Behind the push-button of an outdoor drone, something has to return the button and keep its flange against the wall. The space lies between the flange's back, 11.6 x 10 mm, and a fixed web parallel to it, 2.7 mm away at rest and 1.8 mm when pressed; two upright stiles leave 8.4 mm between them. A rubber bumper 3 mm across, centred 0.6 mm above the flange's centre, must pass through to a switch and stay free. It has to work from -20 to 50 °C, and we use 20,000 a year.

A spring with 0.9 mm of travel in a 2.7 mm gap can be a piece of self-adhesive foam, die-cut in one stroke. It needs no seat or hook, and by pressing the flange on the wall it closes the gap round the button.

At 3 mm free it is squeezed by 0.3 mm at rest, so the button doesn't rattle. Fully pressed it is at 1.8 mm, or 60% of its free height.

It is 8.2 mm wide, to slip between the stiles, and 6.4 mm high. A notch of 3.6 x 2.9 mm in its upper edge clears the bumper. The pad sits 1.5 mm below the flange's centre, so most of the foam lies under the bumper. Its return force in the cold is still to be tested.

The model, in FreeCAD:

```python
"""Button pad. Holds the button's flange against the wall, which closes the gap round it."""

import FreeCAD as App
import Part
from FreeCAD import Vector

BUTTON_PAD = (8.2, 6.4, 3)
BUTTON_PAD_NOTCH = (3.6, 2.9)


def notched(size, notch):
    """The corners of a pad with a notch in its upper edge."""
    half = [(size[0] / 2, -size[1] / 2), (size[0] / 2, size[1] / 2), (notch[0] / 2, size[1] / 2), (notch[0] / 2, size[1] / 2 - notch[1])]
    return [Vector(x, y, 0) for x, y in half + [(-x, y) for x, y in reversed(half)]]


points = notched(BUTTON_PAD, BUTTON_PAD_NOTCH)
outline = Part.makePolygon(points + points[:1])
pad = Part.Face(outline).extrude(Vector(0, 0, BUTTON_PAD[2]))
upright = [e for e in pad.Edges if e.BoundBox.ZLength > BUTTON_PAD[2] / 2]
pad = pad.makeFillet(0.5, upright)

result = pad
Part.show(result)
```
